In the headstock of a foil winding machine, a 30 mm head plate carries the turning coil and meets the face of a 50 mm upright wall at a right angle; this part braces that corner on the coil's side, at two heights, with its underside 680 mm below and 345 mm above the winding axis. The axis lies 530 mm from the wall, and a gear guard of 500 mm radius round it stands 80 mm out from the plate, which leaves 168 mm along the plate at the upper place, while the wall runs on for 175 mm in front of the plate. Up to 10 kN of foil pull acts 1,100 mm in front of the plate, toward the wall's side, and tries to fold the corner shut; 16 are needed a year.

The foil pull bends the corner with at most 10 kN × 1.1 m = 11 kN m, and two braces help the seam between plate and wall to carry it. A flat gusset in the plane of that bending is the simplest brace: 20 mm S355, laser-cut and welded to both faces. At 16 a year it needs no tool of its own.

It runs 150 mm along the plate. At the upper place its inner corner then lies 380 mm across and 345 mm up from the winding axis, so 513 mm away, which clears the guard by 13 mm. Along the wall it takes 90 mm of the 175 mm available.

The long edge slopes, but the tip on the plate stays 20 mm deep. A sharp point there would melt away in welding, just where the seam ends. Both places get the same piece.

The corner where plate and wall meet is clipped by 20 mm each way. Left square, it would land on the seam between them, and the gusset couldn't lie against both faces. The clip clears a seam with legs of up to 15 mm, and leaves 130 mm to weld along the plate and 70 mm along the wall.

The part in CadQuery (millimetres):

```python
"""Head gusset.

The origin is where plate and wall meet, on the underside.
-X runs along the plate toward the winding axis, -Y along the wall toward the coil, Z up.
"""

import cadquery as cq

result = (
    cq.Workplane("XY")
    .polyline([(-20, 0), (-150, 0), (-150, -20), (0, -90), (0, -20)])  # clipped to clear the seam
    .close()
    .extrude(20)
)
```
